Four antennas stand above a spraying drone's deck, two for satellite positioning and two for a 2.4 GHz radio. Each needs a cover that keeps it dry and lets its signal through.

Heights are from the deck.

- The cover goes over a round metal spigot, die-cast and then painted, 27 mm in diameter at the deck, narrowing by 1° per side to its top at 65 mm.
- The antenna stands on the spigot: 20 mm in diameter, its top at 115 mm.
- A pilot hole for a 2.9 mm thread-forming screw enters the spigot's side at 58 mm.
- Hose-down, sun, crop chemicals, and knocks from hands and branches.
- One cover must suit all four places; 12,000 a year.

Metal would screen the antenna, so the cover is plastic. ASA stands up to sunlight, and injection moulding suits a closed cap made by the thousand.

The spigot's taper gives the inside its shape: the bore narrows the same way, which also lets the core draw out. The fit is closest at the spigot's top, about 0.05 mm per side, and opens to 0.2 mm near the deck, so the post centres high up. But these gaps are to the bare casting: 0.08 mm of paint more than fills the upper one, and the post binds over 1 mm above the deck, where its screw hole misses the pilot. Before the mould is made, the bore along the spigot must be widened by 0.15 mm per side. Above the spigot at least 1 mm stays free round the antenna and 7 mm over it.

Walls are about 3 mm for most of the height, and the closed top is 2 mm. The foot spreads to 44 mm on the deck. One 3.2 mm hole, drilled 58 mm up, takes the screw that stops the post from lifting. Two flats are cut at the top.

CAD program (FreeCAD, mm):

```python
"""Antenna post. A radome that slides over its antenna and the frame's spigot. The deck is at z = 31."""

import math

import FreeCAD as App
import Part
from FreeCAD import Vector

DRAFT = 1  # degrees, the usual one on moulded and cast faces
BOTH = (1, -1)
FRAME_HALF = 31
POST_TOP = 155
POST_SPIGOT = 96
POST_SCREW_Z = 89


def outline(points, y=0):
    """A flat face through corners (x, z) or (x, z, radius)."""
    corners, turns = [Vector(p[0], y, p[1]) for p in points], []
    for k, p in enumerate(points):
        here = corners[k]
        radius = p[2] if len(p) > 2 else 0
        if not radius:
            turns.append((here,))
            continue
        back = (corners[k - 1] - here).normalize()
        on = (corners[(k + 1) % len(points)] - here).normalize()
        half = back.getAngle(on) / 2
        reach = radius / math.tan(half)
        middle = (back + on).normalize() * (radius / math.sin(half) - radius)
        turns.append((here + back * reach, here + middle, here + on * reach))
    edges = []
    for turn, following in zip(turns, turns[1:] + turns[:1]):
        if len(turn) > 1:
            edges.append(Part.Arc(*turn).toShape())
        if (following[0] - turn[-1]).Length > 1e-5:
            edges.append(Part.LineSegment(turn[-1], following[0]).toShape())
    return Part.Face(Part.Wire(edges))


POST_R = 16.5 - (POST_SCREW_Z - FRAME_HALF - 8) * math.tan(math.radians(DRAFT))

z = FRAME_HALF
outside = [(22, z), (21.9, z + 4, 1.5), (16.5, z + 8, 2), (15.15, z + 85), (14.7, z + 86), (13.9, POST_TOP, 1.5), (0, POST_TOP)]
inside = [(0, POST_TOP - 2), (11.1, POST_TOP - 2), (12.4, POST_SPIGOT + 1), (13.6, z + 6), (18.5, z + 2.5), (19, z)]
post = outline(outside + inside).revolve(Vector(0, 0, 0), Vector(0, 0, 1), 360)

for k in BOTH:
    side = outline([(k * 15, POST_TOP - 14), (k * 13.1, POST_TOP - 11), (k * 12.8, POST_TOP), (k * 15, POST_TOP)], -15)
    post = post.cut(side.extrude(Vector(0, 30, 0)))

post = post.cut(Part.makeCylinder(3.2 / 2, 4, Vector(0, -POST_R, POST_SCREW_Z), Vector(0, 1, 0)))

result = post
Part.show(result)
```
